Eighty of these are needed a year, two for each track roller or idler of a field machine that runs in mud. From the wheel's mid-plane, each side has a sealed 6204 bearing (20 x 47 x 14 mm) with its outer face at 25 mm, then a recess in the wheel at least 112 mm across, and a fixed side plate with its inner face at 41 mm. An M12 bolt through both plates clamps the two parts end to end with about 20 kN, and together they must carry the inner rings under 1 kN, leave the bearings free of end load and keep grit off the seals.

One turned piece can be axle, spacer and dirt shield, which saves loose rings at assembly. Two of them meet at the wheel's mid-plane and fill the 82 mm between the plates.

The bearing seat is 19.99 mm, so the inner ring slides on by hand. It ends 25.1 mm from the middle in a 26 mm shoulder that can touch only the inner ring. That 0.1 mm on each side is the end float, so the bolt's clamping never reaches the bearings.

Next to the shoulder stands a disc 49 mm across and 2 mm thick, wider than the bearing and 1.5 mm clear of it. It shields the seal from grit.

The clamped face is smallest at the middle, where chamfers leave 127 mm². 20 kN presses it with 158 MPa. C45 yields at roughly twice that; mild steel would be closer to yielding.

The part in FreeCAD (millimetres):

```python
"""Axle bush."""

from math import dist

import FreeCAD as App
import Part
from FreeCAD import Vector

ROLLER_HALF = 37
ROLLER_DISH = 12
FORK_HALF = 41
BEARING_FACE = ROLLER_HALF - ROLLER_DISH
BEARING_FLOAT = 0.1


def chamfered(profile):
    """The points (r, z) of a turned profile; a third number is the chamfer at that corner."""
    points = []
    for k, (r, z, *size) in enumerate(profile):
        for near in (profile[k - 1], profile[(k + 1) % len(profile)])[:1 + len(size)]:
            share = size[0] / dist((r, z), near[:2]) if size else 0
            points.append(Vector(r + (near[0] - r) * share, 0, z + (near[1] - z) * share))
    return points


AXLE_BUSH = [(6.25, 0, 0.4), (9.993, 0, 0.8), (9.993, BEARING_FACE + BEARING_FLOAT), (13, BEARING_FACE + BEARING_FLOAT), (13, BEARING_FACE + 1.5), (24.5, BEARING_FACE + 1.5),
             (24.5, BEARING_FACE + 3.5, 0.5), (10.5, BEARING_FACE + 3.5), (10.5, FORK_HALF, 0.5), (6.25, FORK_HALF, 0.4)]  # axle (g6: the inner ring slides on), spacer and dirt shield

points = chamfered(AXLE_BUSH)
face = Part.Face(Part.makePolygon(points + points[:1]))

result = face.revolve(Vector(0, 0, 0), Vector(0, 0, 1), 360)
Part.show(result)
```
